- One of two parallel rods that guide a finger up and down; lowered, the finger pushes a stack of boards sideways.
- Datum: z = 0 at the underside of the lower guide.
- Slides in two bronze bushes, from z = 0 to 25 and from 505 to 530, each with a 4 mm collar on top. Their bore follows the rod.
- Below, it stands on a 20 mm yoke that carries the finger: top at z = -40 raised and -240 lowered. The yoke is screwed on from underneath.
- Load: 800 N on the finger, shared by both rods, 348 mm below the lower guide.
- Runs dry in wood dust, some hundred strokes an hour.
- 160 a year.

Each rod takes 400 N at 348 mm below its guide, which is 139 N m. I choose 25 mm diameter. The stress is 139,000 / 1,534 = 91 MPa, and the finger gives way by about 3.5 mm. A 20 mm rod would also hold, but would give 8.5 mm.

The length follows from the stroke. Lowered, the rod starts at z = -240 and must still fill the upper bush, whose collar ends at 534. That takes 774 mm, and I make it 780.

Bronze bushes in dust want a hard, smooth partner. Hardened and ground shafting is sold by the metre, so the rod is cut from bar with an abrasive wheel, as its skin is too hard for a common saw, and its running surface needs no grinding of our own. The lower end is then faced square with a carbide tool, since it is pulled tight against the yoke: a cut 0.1 mm out over the 25 mm would lean the rod by about 2 mm at the upper bush, and it would jam. One end gets an M10 thread, 26 mm deep, for the yoke's screw, which reaches 20 mm in. The other end gets none, since nothing is fixed to it. Both ends get a 1 mm chamfer, since sharp edges would score the bronze when the rod is pushed through the bushes. Lowered, the rod then keeps its full diameter up to z = 539, still 5 mm past the upper collar. The bare surface is the running surface, so it gets no finish.

The part in build123d (millimetres):

```python
"""Finger rod. Here z = 0 is its lower end, which stands on the yoke: z = -40 (raised) or -240 (lowered) from the brief's datum."""

from build123d import *

UP = (0, 0, 1)
DOWN = (0, 0, -1)
GUIDE_D = 25
FINGER_ROD_L = 780
ROD_CHAMFER = 1  # sharp ends would score the bronze bushes
BASE = (Align.CENTER, Align.CENTER, Align.MIN)


def bosses(d, starts, way, length, mode=Mode.ADD):
    with Locations(*[Plane(start, z_dir=way) for start in starts]):
        Cylinder(d / 2, length, align=BASE, mode=mode)


def bores(d, starts, way, depth):
    bosses(d, starts, way, depth, Mode.SUBTRACT)


d = GUIDE_D
length = FINGER_ROD_L
thread = 10
ends = 1

with BuildPart() as part:
    Cylinder(d / 2, length, align=BASE)
    chamfer(part.edges().filter_by(GeomType.CIRCLE), ROD_CHAMFER)
    for z, way in ((0, UP), (length, DOWN))[:ends]:
        bores(thread, [(0, 0, z)], way, 2.6 * thread)

result = part.part
```
